Two parallel beams form the frame of a robot's bag gripper, and both are this part. Jaw carriers slide beneath them and are set to suit each bag's width.

Positions are from the beam's middle, x along it:

- top plate, M8 screws at x = ±80 and ±110;
- two guide rails below, each 280 mm long, centred at x = ±255, with M4 screws every 60 mm;
- an end plate at each end, with M8 screws 20 mm above and below mid-height;
- on one side, a clamp for each jaw that must hold anywhere from x = ±260 to ±398;
- on one beam, a pressing cylinder at x = ±24.

At the widest setting each jaw puts up to 450 N on the beam at x = 297 mm. Every kilogram here is carried at the arm's far end. The shop has no dies of its own. Quantity: 240 a year.

A clamp that must hold at any point calls for a continuous slot, and the shop can't pay for a die, so a stock profile is the answer: 40 × 80 mm aluminium with 8 mm slots, sawn to length. Slot nuts then take the top plate, rails and cylinder wherever they are needed, and the sides need no drilling.

The profile stands upright, 80 mm deep, because the load bends it downward: 450 N × 187 mm beyond the last top screw is 84 N·m.

At 820 mm it reaches 15 mm past the rails' outer ends. The only machining is at the ends, where the profile's two 6.8 mm core holes, 40 mm apart, are tapped M8 and 20 mm deep for the end plates. Both beams are the same piece.

CAD program (build123d, mm):

```python
"""Gripper beam, drawn from its middle with its length along z (the brief's x) and its 80 mm depth along y, which is up in use."""

import math
from collections import namedtuple
from build123d import *

CUT, STANDING = Mode.SUBTRACT, (Align.CENTER, Align.CENTER, Align.MIN)
Holes = namedtuple("Holes", "kind size points along depth recess", defaults=[0])


def polar(r, angle):
    return r * math.cos(math.radians(angle)), r * math.sin(math.radians(angle))


def grid(xs, ys):
    return [(x, y) for x in xs for y in ys]


def pair(half, middle=0.0):
    return middle - half, middle + half


PITCH = {4: 0.7, 5: 0.8, 6: 1, 8: 1.25, 10: 1.5, 12: 1.75, 16: 2}
FINE_PITCH = {12: 1, 17: 1, 20: 1.5, 23: 1, 25: 1.5}
CLEAR = {4: 4.5, 5: 5.5, 6: 6.6, 8: 9, 10: 11, 12: 13.5, 16: 17.5}
COUNTERBORE = {4: 8, 5: 10, 6: 11, 8: 14, 16: 26}
SUNK_HEAD = 2.24  # ISO 10642
BEAM_W = 40
BEAM_H = 80
BEAM_LENGTH = 820
BEAM_CORE = 6.8
SLOT = [(4.1, 0), (4.1, 4), (10, 4), (10, 6.5), (4.5, 12)]
BEAM_CELLS = pair(BEAM_W / 2)
BEAM_HOLES = [Holes("tap", 8, [(0, y, s * BEAM_LENGTH / 2) for y in BEAM_CELLS], (0, 0, -s), 20) for s in (-1, 1)]


def outline(corners):
    """A polygon through corners (x, y) or (x, y, radius)."""
    if sum(a[0] * b[1] - a[1] * b[0] for a, b in zip(corners, [*corners[1:], corners[0]])) < 0:
        corners = corners[::-1]
    with BuildSketch() as sketch:
        Polygon(*[c[:2] for c in corners], align=None)
        for r in sorted({c[2] for c in corners if len(c) > 2}):
            fillet([v for v in sketch.vertices() if any(c[2:] == (r,) and math.dist(c[:2], (v.X, v.Y)) < 1e-6 for c in corners)], r)
    return sketch.sketch


def hole_d(holes):
    return CLEAR[holes.size] if holes.kind in ("clear", "sunk", "bored") else holes.size


def thread_pitch(holes):
    return (FINE_PITCH if holes.kind == "fine" else PITCH)[holes.size]


def tap_drill(holes):
    return round(holes.size - thread_pitch(holes) + 0.01, 1)


def drilled_depth(holes):
    return holes.depth + 3 * thread_pitch(holes)


def drill(*sets):
    for holes in sets:
        with Locations(*[Plane(p, z_dir=holes.along) for p in holes.points]):
            Cylinder(hole_d(holes) / 2, holes.depth, align=STANDING, mode=CUT)
            if holes.kind == "sunk":
                Cone(SUNK_HEAD * holes.size / 2, 0, SUNK_HEAD * holes.size / 2, align=STANDING, mode=CUT)
            if holes.kind == "bored":
                Cylinder(COUNTERBORE[holes.size] / 2, holes.recess, align=STANDING, mode=CUT)
            if holes.kind == "blind":
                Cylinder(tap_drill(holes) / 2, drilled_depth(holes), align=STANDING, mode=CUT)
                with Locations((0, 0, drilled_depth(holes))):
                    Cone(tap_drill(holes) / 2, 0, 0.3 * tap_drill(holes), align=STANDING, mode=CUT)


def beam_rim():
    """The outline of a 40 x 80 profile with six slots of size 8."""
    corners = []
    for quarter in range(4):
        out, half, cells = (BEAM_H / 2, BEAM_W / 2, [0]) if quarter % 2 else (BEAM_W / 2, BEAM_H / 2, BEAM_CELLS)
        side = [(out - deep, cell + s * wide, 0.5) for cell in cells for s in (-1, 1) for wide, deep in SLOT[::-s]] + [(out, half, 4)]
        c, s = (round(v) for v in polar(1, 90 * quarter))
        corners += [(x * c - y * s, x * s + y * c, r) for x, y, r in side]
    return corners


def beam_hollows():
    waist = [(17, -7, 1), (17, 7, 1), (11.5, 7, 1), (5, 13, 1)]
    corners = [[(sx * x, sy * y, 1) for x, y in ((12.5, 32.5), (17.5, 32.5), (17.5, 37.5), (12.5, 37.5))] for sx, sy in grid((-1, 1), (-1, 1))]
    half = [(x, -y, r) for x, y, r in waist[:1:-1]] + waist
    return [half + [(-x, -y, r) for x, y, r in half], *corners]


with BuildPart() as part:
    with BuildSketch():
        add(outline(beam_rim()))
        for hollow in beam_hollows():
            add(outline(hollow), mode=CUT)
        with Locations(*grid([0], BEAM_CELLS)):
            Circle(BEAM_CORE / 2, mode=CUT)
    extrude(amount=BEAM_LENGTH / 2, both=True)
    drill(*BEAM_HOLES)

result = part.part
```
